A waisted acetal roller, 19.2 mm long, rolls along a curtain rod and turns on a 3 mm stainless steel pin. It needs a bearing in each end, where a seat 5 mm in diameter and 3 mm deep is waiting; the roller's end face is 10.4 mm across. The jaw that holds the pin stands 1.3 mm beyond that face, and the roller must not rub on it. One bearing carries up to 13 N at about 230 r/min, dry, for a few minutes a day. With eight in a kit, 400,000 are used a year.

The load is light: 13 / (3.2 × 3.75) = 1.1 MPa on the bore. A plain moulded bush is enough, and PA6 runs dry on stainless steel at that pressure.

The body is 5.09 mm across, so it presses into the 5 mm seat by 0.09 mm and turns with the roller. It is 2.9 mm long and stops short of the seat's floor, so the flange always seats first. A tapered end starts it straight.

The bore is moulded at 3.2 mm, 0.2 mm over the pin. The press fit closes it by about 0.06 mm, which leaves about 0.14 mm of running play.

A flange 6.4 mm across and 1.05 mm thick takes the side thrust. It leaves 0.25 mm to the jaw and narrows outward, so only a small ring can rub there. The mould parts under the flange, with the gate on the flange's edge, away from the bore and the press fit.

The part in OpenSCAD (millimetres):

```openscad
// Roller bush.

$fn = 96;

RUNNING = 0.2;  // play of a moulded hole on its pin, before the bush is pressed in
ROLLER_SEAT = 5;
CROSS_PIN_D = 3;

bore = (CROSS_PIN_D + RUNNING) / 2;
seat = ROLLER_SEAT / 2 + 0.045;

// A profile of (radius, z) revolved about z.
module turn(points) {
    rotate_extrude() polygon(points);
}

module bush() {
    turn([
        [bore, -2.9], [seat - 0.3, -2.9], [seat, -2.6], [seat, 0],
        [3.2, 0], [3.1, 0.8], [2.8, 1.05], [bore + 0.2, 1.05], [bore, 0.85]
    ]);
}

bush();
```
